Operators read the scrubber's clean water from a clear upright tube in the rear bay. Give them a scale to read it against.

Datum: floor, and the tube's centreline. The tube is 14 mm across and stands on a flat, painted steel wall. It shows between two end blocks, from 238 to 554 mm above the floor. The blocks reach 8.5 mm from the centreline. On the side where the scale goes, the wall ends 32 mm from the centreline at its narrowest. The tank's floor is at 336 mm; above it, each 20 mm of height is 9 L of water.

Shoes, splashes and detergent reach this wall, and hired machines get scrubbed down with whatever is at hand, so the marks have to outlast that. There's no load. 300 a year.

Printed marks would soon be scrubbed off here, so I engrave them. The scale is a strip of stainless 304, 14 × 320 × 1 mm. The laser that cuts the outline also engraves the marks, in one set-up and with no tooling.

The strip covers the visible length of the tube. At 14 mm wide it fits between the end blocks and the edge of the wall. It has no holes, so it can be glued flat, and its corners are rounded to 2 mm so that they don't catch a cloth or a sleeve.

There are 11 marks, 20 mm apart, so each step reads as 9 L. They start 1 mm from the edge beside the tube. Every fifth is 11 mm long and the others 6 mm, to let a user count in steps of 45 L. They are 0.2 mm wide and 0.3 mm deep.

The lowest mark stands at the tank's floor, 98 mm up the strip, and shows where the tank is empty. The highest stands at 298 mm, so the marks run from 0 to 90 L, with the long ones at 0, 45 and 90 L. If they started near the strip's lower end, 10 mm up, five of them would lie below the tank's floor, and the next would stand 12 mm above it, at 5.4 L. Whoever counted up from the lowest mark would read 45 L there, about 40 L too many.

The part in OpenSCAD (millimetres):

```openscad
// Level scale. Its engraved ticks stand beside the gauge's tube, from the tank's floor up; each step is 9 l.
//
// y runs up from the strip's lower end, 238 above the floor, so the tank's floor is at y = 98.
// x points to the tube, whose centreline is at x = 17. The strip's back, on the wall, is z = 0.

$fn = 96;
eps = 0.01;

scale_size = [14, 320, 1];
scale_pitch = 20;
scale_marks = [98, 298];  // the lowest tick, at the tank's floor, and the highest, at 90 l
corner_radius = 2;
tick_width = 0.2;
tick_depth = 0.3;

width = scale_size[0];
length = scale_size[1];
thickness = scale_size[2];

module panel(u0, u1, v0, v1, radius = 3) {
    offset(r = radius)
        offset(delta = -radius)
            translate([u0, v0])
                square([u1 - u0, v1 - v0]);
}

module scale_ticks() {
    for (k = [0 : (scale_marks[1] - scale_marks[0]) / scale_pitch]) {
        start = width / 2 - 1;
        end = width / 2 - (k % 5 == 0 ? 12 : 7);
        translate([end, scale_marks[0] + k * scale_pitch - tick_width / 2, thickness - tick_depth])
            cube([start - end, tick_width, tick_depth + eps]);
    }
}

difference() {
    linear_extrude(height = thickness)
        panel(-width / 2, width / 2, 0, length, corner_radius);
    scale_ticks();
}
```
